- The fixed half of a lid's hinge, hidden under the plastic cover of an outdoor robot.
- Datum: the hinge axis, which runs across the robot. At the hinges the lid lies ahead of it and the cover behind it.
- The lid has two eyes, each 16 mm wide, centred 97 mm to either side of the middle. Each turns on a pin of 3 × 30 mm.
- At the hinges the common outer face of lid and cover lies 8 mm straight above the axis. It rises backward by 1 mm in 10, to 9.1 mm where the cover begins. The cover is 3 mm thick, gently crowned both ways, and ends 11 mm behind the axis at the hinges; between and beside them it reaches 21 mm ahead of the axis. Nothing may show on its outside.
- Each eye has a tail that reaches 22 mm behind the axis, with its underside 11 mm below it when the lid is shut.
- The lid must stop at 90 degrees, and bear a push of 20 N there, 180 mm from the axis.
- 150 sets a year.

Both forks sit on one bar, so their pin holes line up without a jig. The bar is 230 mm long, 14 wide and 5 thick. Its top follows the cover's crown 0.2 mm below the inside, for glue, and starts 3 mm behind the cover's edge at the hinges. A double-curved face with forks and stops under it would need a costly mould, so at 150 a year I print it in PA12 powder. That nylon is tough and stands the weather.

Each fork has two prongs 6.6 mm thick, with 16.8 mm between them: 0.4 mm of play on each side of the eye. The 3.1 mm holes take the pin with glue.

A bridge joins the prongs below and ahead of the axis, where the eye's tail arrives after 90 degrees. The push gives 3.6 N m. At about 17.5 mm from the axis that is 206 N, or 103 N a fork. The bridge, 7 × 9 mm over a 16.8 mm span, sees about 6 MPa.

The model, in build123d:

```python
"""Nose hinge forks. A bar that is bonded under a lid (with two eyes) or under the cover (with two forks). Each eye's tail stops on its fork's bridge.
Drawn in the robot's axes: the hinge axis runs along x at y = 330, z = 260.6. The lid lies toward +y, and +z points out through the cover."""

import functools
import math
from build123d import *

def sin(a):
    return math.sin(math.radians(a))


def cos(a):
    return math.cos(math.radians(a))


HEIGHT = 288
SIDES = (1, -1)  # right and left
CUT, KEEP = Mode.SUBTRACT, Mode.INTERSECT
SKIN = 3
BOND = 0.2
BLUE = SKIN + BOND  # the bar's top lies this far under the cover's outer face
CROWN_Y = 35
CROWN_R = 2900
CROWN_ACROSS = 1100
TAIL_Y, TAIL_R = -340, 300
NOSE_SEAM_Y = 353
HATCH_Y = -91
HATCH_L = 151
HINGE_X = 97
TAB_L = 23
TAB_GAP = 11
HINGE_DROP = 8
HINGE_PIN = 3
HINGE_TAIL = 22
OPENS = {"nose lid": 90, "hatch": 85, "cap": 58}
HULL_X = 196


def outline(corners, plane=Plane.XY, inset=0):
    """A sketch through corners (u, v) or (u, v, radius), drawn in by inset."""
    points = [Vector(c[0], c[1]) for c in corners]
    turn = math.copysign(1, sum(a.cross(b).Z for a, b in zip(points, points[1:] + points[:1])))
    placed = []
    for k, corner in enumerate(corners):
        a, b = (points[k] - points[k - 1]).normalized(), (points[(k + 1) % len(points)] - points[k]).normalized()
        shift = Vector(-a.Y - b.Y, a.X + b.X) * (turn * inset / (1 + a.dot(b)))
        radius = corner[2] - inset * math.copysign(1, turn * a.cross(b).Z) if corner[2:] and corner[2] else 0
        placed.append((points[k] + shift, radius))
    with BuildSketch(plane) as shape:
        Polygon(*[(p.X, p.Y) for p, _ in placed[:: int(turn)]], align=None)
        for point, radius in placed:
            if radius > 0:
                fillet(shape.vertices().sort_by_distance(point)[0], radius)
    return shape.sketch


def oblong(u0, u1, v0, v1, radius=0):
    """The corners of a rectangle."""
    return [(u0, v0, radius), (u1, v0, radius), (u1, v1, radius), (u0, v1, radius)]


def prism(corners, z0, z1, mode=Mode.ADD, plane=Plane.XY, inset=0, taper=0):
    """Feature: an outline extruded from z0 to z1 along the plane's normal."""
    body = extrude(outline(corners, plane.offset(z0), inset), amount=z1 - z0, dir=plane.z_dir, mode=Mode.PRIVATE if taper else mode)
    if taper:
        walls = body.faces().sort_by(Axis(plane.origin, plane.z_dir))[1:-1]
        add(body.solid().draft(walls, plane.offset(z0), taper), mode=mode)


def block(x0, x1, y0, y1, z0, z1, radius=0, mode=Mode.ADD):
    prism(oblong(x0, x1, y0, y1, radius), z0, z1, mode)


def bosses(d, z0, z1, spots=((0, 0),), plane=Plane.XY, mode=Mode.ADD):
    """Feature: round bosses from z0 to z1 along the plane's normal."""
    with Locations(*[plane.location * Pos(u, v, (z0 + z1) / 2) for u, v in spots]):
        Cylinder(d / 2, abs(z1 - z0), mode=mode)


def holes(d, z0, z1, spots=((0, 0),), plane=Plane.XY):
    bosses(d, z0, z1, spots, plane, CUT)


def around(at, spots, angle=0):
    """Places turned by angle and moved to at."""
    return [(at[0] + u * cos(angle) - v * sin(angle), at[1] + u * sin(angle) + v * cos(angle), *r) for u, v, *r in spots]


def crown(y, inset=0):
    """Height and slope of the cover's centre line."""
    lean = (TAIL_Y - CROWN_Y) / CROWN_R
    cy, cz, radius = CROWN_Y, HEIGHT - CROWN_R, CROWN_R
    if y < TAIL_Y:
        cy, cz, radius = TAIL_Y - TAIL_R * lean, cz + (CROWN_R - TAIL_R) * math.sqrt(1 - lean**2), TAIL_R
    slope = math.degrees(math.asin((cy - y) / (radius - inset)))
    return cz + (radius - inset) * cos(slope), slope


def vault(plane, radius, half, depth, inset):
    """A crowned section whose top lies inset under the plane's origin."""
    with BuildSketch(plane) as shape:
        with BuildLine():
            edge = math.sqrt((radius - inset) ** 2 - half**2) - radius
            Bezier((-half, edge), (0, -2 * inset - edge), (half, edge))
            Polyline((half, edge), (half, -depth), (-half, -depth), (-half, edge))
        make_face()
    return shape.sketch


@functools.cache
def roof(inset):
    """All that lies under the long crown, which droops at the tail."""
    z, slope = crown(TAIL_Y)
    start = Plane((0, TAIL_Y, z), x_dir=(1, 0, 0), z_dir=(0, -cos(slope), -sin(slope)))
    section = vault(start, CROWN_ACROSS, 240, 230, inset)
    with BuildPart() as body:
        revolve(section, Axis(start.origin - start.y_dir * CROWN_R, (-1, 0, 0)), 20)
        revolve(section, Axis(start.origin - start.y_dir * TAIL_R, (1, 0, 0)), 65)
    return body.part


LID_HINGE_Y = {"nose lid": NOSE_SEAM_Y - TAB_L, "hatch": HATCH_Y + HATCH_L / 2 + TAB_L}
LID_WAY = {"nose lid": 1, "hatch": -1}


def on_crown(x, y, inset):
    """The plane that touches the crown at x, y."""
    at, normal = max(roof(inset).faces().sort_by_distance((x, y, HEIGHT))[0].find_intersection_points(Axis((x, y, 0), (0, 0, 1))), key=lambda hit: hit[0].Z)
    return Plane(at, z_dir=normal)


def hinge_axis(lid):
    y = LID_HINGE_Y[lid]
    return y, round(on_crown(HINGE_X, y, 0).origin.Z - HINGE_DROP, 1)


lid = "nose lid"
moving = False

(y, z), way = hinge_axis(lid), LID_WAY[lid]
near, far = (TAB_L + 2, TAB_L + 12) if moving else (-TAB_GAP - 3, -TAB_GAP - 17)
bridge = around((0, 0), [(9 - HINGE_TAIL, -18), (-HINGE_TAIL, -18), (-HINGE_TAIL, -11), (9 - HINGE_TAIL, -11)], OPENS[lid])
eye = [(-HINGE_TAIL, -11, 1), (12, -11), (far, -6), (far, 9), (1, 9), (1, 3.5), (-3.5, 3.5, 3), (-3.5, -2, 2), (-HINGE_TAIL, -2, 1)]
prong = [(far, 9), (near, 9), (near, -1.5), (-3.2, -1.5), (-3.2, 3.2, 3), (3.5, 3.2, 3), *bridge[:3], (far, -8)]
with BuildPart() as leaf:
    block(-HINGE_X - 18, HINGE_X + 18, y + way * near, y + way * far, z - 6, z + 16)
    add(roof(BLUE + 5), mode=CUT)
    for side in SIDES:
        for shape, x0, x1 in [(eye, -8, 8)] if moving else [(prong, -15, -8.4), (prong, 8.4, 15), (bridge, -8.4, 8.4)]:
            prism([(y + way * u, z + v, *r) for u, v, *r in shape], side * HINGE_X + x0, side * HINGE_X + x1, plane=Plane.YZ)
    add(roof(BLUE), mode=KEEP)
    holes(HINGE_PIN + (0.3 if moving else 0.1), -HULL_X, HULL_X, [(y, z)], Plane.YZ)

result = leaf.part
```
